A 3.5 kg floor robot runs at 0.3 m/s and must feel what it hits with its front half. This part is the moving front skin; 50,000 are needed a year.

Measured in mm from the robot's centre at floor level, y forward, the body's front wall has radius 154.3, or 154.7 at its top edge, which is at z = 60. Three sensor housings, each 34 wide, stand out from it: one at the front to y = 157, and one on each side, 13° forward of the x axis, to radius 159. Behind about y = -11 at the part's lower edge and y = -7 at its top, the body's sides widen to radius 163.6. The deck above has its underside at z = 75.5 and its front edge at radius 154.3. The part moves 3.5 rearward and may yaw slightly. Two springs, 6 in diameter, push forward on it at x = ±36, y = 140, z = 33.5. The tips of two switch levers wait just behind the same plane at x = ±43.4, z = 33.4. The body's wall has upright slots at x = ±40, 2.1 wide at z = 29 and open at the top. An infrared sensor looks out at z = 66 through a window of 32 x 8; this part carries it on two 2.2 screws at x = ±9, y = 153.3, with the tops of its ears at z = 64. A separate strip closes the underside at z = 24, held by six 2.2 screws at radius 161, at 1, 39, 82, 98, 141 and 179° from the x axis. Sills of 20 must pass beneath, and the outside must stay within radius 170.

The hit is ½ x 3.5 x 0.3² = 0.16 J, and the springs take little of it, so the skin must flex without cracking. PC-ABS does that, moulded in one piece with a slide for the window.

The wall is 2.6 mm thick at radius 165.4, which leaves 8.5 mm to the body's wall. The strip's posts stand in that gap and come closest at full stroke: they start 3.7 mm from the wall at z = 60, so a straight 3.5 mm stroke clears by under 0.3 mm, and yaw has to share the same room. If moulding scatter uses up the rest, the posts stop the part a few tenths early, when the levers have already moved about 3 mm. Its lower edge is at z = 20.5, clear of the sill. A lip at z = 73 to 75.1 tucks under the deck, so the part cannot be lifted off. Four ribs rest on the body's wall at z = 60 and, with the fins in their slots, carry its weight as it slides.

Two fins run through the slots at x = ±40. Each ends in a cross plate whose rear face is at y = 140. That one plate seats the spring, works the switch and meets the stops, so their positions do not depend on several parts. Six posts take the strip's screws.

CAD program (build123d, mm):

```python
"""Bumper."""

import math
from functools import cache
from build123d import *

DRAFT = 0.6  # degrees, on moulded walls
LEAN = math.tan(math.radians(DRAFT))
small_pilot = 1.75
SIDES = (1, -1)  # right, left
seam_z = 60
deck_z = 78.5
bumper_r, bumper_z, bumper_gap, bumper_t = 165.4, 20.5, 7, 2.6
lip_z = 73
strip_z = 22
strip_screw_r, strip_screw_angles = 161, (1, 39, 82, 98, 141, 179)
fin_x, striker_y, striker_z = 40, 140, 29  # guide fins and their cross plates
bumper_foot_angles = (5, 30)
eye_w, eye_h, eye_z = 32, 8, 66  # infrared window
eye_screws, eye_seat_z = [(s * 9, 153.3) for s in SIDES], 64


def polar(r, angle, about=(0, 0)):
    return about[0] + r * math.cos(math.radians(angle)), about[1] + r * math.sin(math.radians(angle))


def outline(points, r=0):
    """A polygon in the XY plane; a third number, or r, rounds a corner."""
    if sum(a[0] * b[1] - b[0] * a[1] for a, b in zip(points, [*points[1:], points[0]])) < 0:
        points = points[::-1]
    face = Face(Wire.make_polygon([p[:2] for p in points]))
    for p in points:
        if radius := p[2] if len(p) > 2 else r:
            face = face.fillet_2d(radius, [face.vertices().sort_by_distance((*p[:2], 0))[0]])
    return face


def grown(points, t):
    """An anticlockwise polygon moved out by t."""
    out = []
    for a, b, c in zip([points[-1], *points], points, [*points[1:], points[0]]):
        m, n = (Vector(q[1] - p[1], p[0] - q[0]).normalized() for p, q in ((a, b), (b, c)))
        out.append(tuple(Vector(b) + (m + n) * (t / (1 + m.dot(n))))[:2])
    return out


def oblong(w, h, x=0, y=0, r=0):
    return outline([(x - w / 2, y - h / 2), (x + w / 2, y - h / 2), (x + w / 2, y + h / 2), (x - w / 2, y + h / 2)], r)


def prism(face, z0, z1, draft=DRAFT):
    """The sketch at z0, extruded to z1; it narrows on the way by the draft."""
    solid = Solid.extrude(face.moved(Pos(0, 0, z0)), (0, 0, z1 - z0))
    walls = [f for f in solid.faces() if abs(f.normal_at().Z) < 0.01]
    return solid.draft(walls, Plane((0, 0, z0), z_dir=(0, 0, z1 - z0)), draft) if draft else solid


def boss(d, root, tip, at=(0, 0)):
    """A drafted round of diameter d at its tip: a boss, or the pin that cores a hole."""
    return Solid.make_cone(d / 2 + LEAN * abs(tip - root), d / 2, abs(tip - root), Plane((*at[:2], root), z_dir=(0, 0, tip - root)))


def pilot_hole(d, mouth, end, at=(0, 0), lean=LEAN):
    """A cored hole for a thread-forming screw or, without lean, for a pressed pin, with its lead-in."""
    way = math.copysign(1, end - mouth)
    return turned([(0, mouth), (d / 2 + 0.35, mouth), (d / 2, mouth + 0.35 * way), (d / 2 - lean * abs(end - mouth), end), (0, end)], at)


def rib(p, q, root, tip, t=1.4):
    """A drafted rib from p to q, t thick at its tip."""
    side = Vector(q[1] - p[1], p[0] - q[0]).normalized() * (t / 2)
    return prism(outline([tuple(Vector(e) + side * s)[:2] for e, s in ((p, 1), (q, 1), (q, -1), (p, -1))]), tip, root, -DRAFT)


def turned(profile, at=(0, 0)):
    """A profile of (r, z) revolved about an upright axis."""
    return Solid.revolve(Plane.XZ * outline(profile), 360, Axis.Z).moved(Pos(*at))


def pair(*shapes):
    """Features of the right side, and their mirror images."""
    return [copy for shape in shapes for copy in (shape, shape.mirror(Plane.YZ))]


def common(a, b):
    return Compound((a & b).solids())


def cut(*features):
    add(list(features), mode=Mode.SUBTRACT)


def facing_rear(y, z=0):
    """A sketch plane whose normal points to the rear."""
    return Plane((0, y, z), x_dir=(1, 0, 0), z_dir=(0, -1, 0))


def rear_zone(t=0):
    """All that lies behind the bumper gaps, less t."""
    return prism(outline(grown([(-200, -200), (200, -200), (200, -23), (140, -5.4), (-140, -5.4), (-200, -23)], -t)), 0, 90, -3.5)


def eye_window(t=0, draft=-1, reach=170):
    return prism(oblong(eye_w - 2 * t, eye_h - 2 * t, r=2), -160, -reach, draft).moved(facing_rear(0, eye_z).location)


@cache
def make_bumper():
    top_r = bumper_r - LEAN * (deck_z - bumper_z)
    posts = [polar(strip_screw_r, a) for a in strip_screw_angles]
    with BuildPart() as bumper:
        with BuildSketch(Plane.XZ):
            add(outline([(bumper_r, bumper_z), (top_r, deck_z + 0.5, 4), (159.4, deck_z + 0.5, 1), (158.6, lip_z + 2.1), (151, lip_z + 2.1), (151, lip_z), (160, lip_z), (160.8, 76.2), (top_r - bumper_t, 76.2, 1), (bumper_r - bumper_t, strip_z + 2), (bumper_r - 2.1, strip_z + 2), (bumper_r - 2.05, bumper_z)]))
        revolve(axis=Axis.Z)
        cut(rear_zone(-bumper_gap))
        inside = turned([(0, 0), (top_r - 0.5, 0), (top_r - 0.5, 78), (160.2, 78), (159.5, lip_z + 1), (0, lip_z + 1)])
        add([common(boss(4.4, 76.6, strip_z + 2, p), inside) for p in posts])
        add(pair(*[common(rib(polar(151.5, a), polar(163.4, a), 76.6, seam_z + 0.1), inside) for a in bumper_foot_angles]))  # its ends slide on the chassis's wall
        # fins with cross plates: they guide it, seat its springs and work the switches
        add(pair(common(rib((fin_x, striker_y + 1), (fin_x, 158.3), 76.6, striker_z), inside), rib((32, striker_y + 0.75), (48, striker_y + 0.75), lip_z + 1, striker_z, 1.5),
                 prism(outline([(31, striker_y - 0.6), (50, striker_y - 0.6), (50, 146), (31, 151)]), lip_z, lip_z + 2.1, 0)))
        add([boss(4.2, lip_z + 1, eye_seat_z, p) for p in eye_screws])
        cut(eye_window(), *[pilot_hole(small_pilot, strip_z + 2, strip_z + 16, p) for p in posts], *[pilot_hole(small_pilot, eye_seat_z, lip_z, p) for p in eye_screws])
    return bumper.part


result = make_bumper()
```
